We need the rear upright for the left side of a folding armchair, 50,000 a year. Heights are from the floor, on the upright's axis.

Everything that clasps it is made for a 25 mm round: a foot cap with a 3 mm sole, the lower rail's end (6 mm rivets at 92 and 110) and the arm's end (6 mm rivets at 578 and 608). A cross frame turns on a 6 mm rivet at 137 and a link on one at 422. All these rivets run fore and aft.

The cloth back slips over the top, from 646 to 838, above a push-in plug with a 6 mm dome. A 3.2 mm blind rivet holds the cloth at 661, on the outer side.

A sitter who leans back pulls the post 250 N inward and 125 N rearward at 741. It is used outdoors in rain, and the whole chair has to be light.

The inward pull is the main load. Above the link the post is a cantilever: 250 × (741 − 422) = 80 N·m. A 25 x 1.5 tube has a section modulus of 614 mm³, so it sees 130 MPa against the 240 MPa yield of 6061-T6 aluminium.

The six rivet holes run fore and aft, so for this sideways bending they lie on the neutral axis and cost almost nothing. They are 6.2 mm, through both walls, for turning and fixed rivets alike.

The tube starts at 3 mm, on the foot's sole, and ends at 831, so that the plug's dome reaches 837 under the closed top of the cloth. The blind rivet's 3.3 mm hole goes through the outer wall only.

It is a straight piece: sawn, drilled in one jig so that the pivots stay in line, and anodised 10 µm against the weather.

The model, in CadQuery:

```python
"""Left post."""

from math import acos, cos, sin, sqrt
import cadquery as cq

TUBE = 25
WALL = 1.5
RIVET = 6
HOLE_PLAY = 0.2
HOLE = RIVET + HOLE_PLAY
HALF_WIDTH, POST_TOP = 282.5, 831
FOOT_FLOOR = 3
ARM_RIVETS = (608, 578)
RAIL_RIVETS = (92, 110)
PIVOT_Z = 137
TO_PIVOT = 324
TO_LINK = 135.5
SLOPE = acos(HALF_WIDTH / TO_PIVOT)
CROSS_Z = PIVOT_Z + TO_PIVOT * sin(SLOPE)
LINK = 175
LINK_FOOT = (TO_LINK * cos(SLOPE), CROSS_Z + TO_LINK * sin(SLOPE))
LINK_Z = LINK_FOOT[1] + sqrt(LINK**2 - (HALF_WIDTH - LINK_FOOT[0]) ** 2)
BACK_RIVET_Z = 661
BLIND_HOLE = 3.3

ARM_HOLES = [(0, z) for z in ARM_RIVETS]
RAIL_HOLES = [(0, z) for z in RAIL_RIVETS]
LEG_HOLES = RAIL_HOLES + [(0, z) for z in (PIVOT_Z, LINK_Z)]
side = -1

post = (
    cq.Workplane("XY", origin=(0, 0, FOOT_FLOOR))
    .circle(TUBE / 2)
    .circle(TUBE / 2 - WALL)
    .extrude(POST_TOP - FOOT_FLOOR)
)
cross_holes = (
    cq.Workplane("XZ")
    .pushPoints(LEG_HOLES + ARM_HOLES)
    .circle(HOLE / 2)
    .extrude(TUBE, both=True)
)
blind_hole = (
    cq.Workplane("YZ", origin=(side * TUBE / 2, 0, BACK_RIVET_Z))
    .circle(BLIND_HOLE / 2)
    .extrude(-side * 2 * WALL)
)

result = post.cut(cross_holes).cut(blind_hole)
```
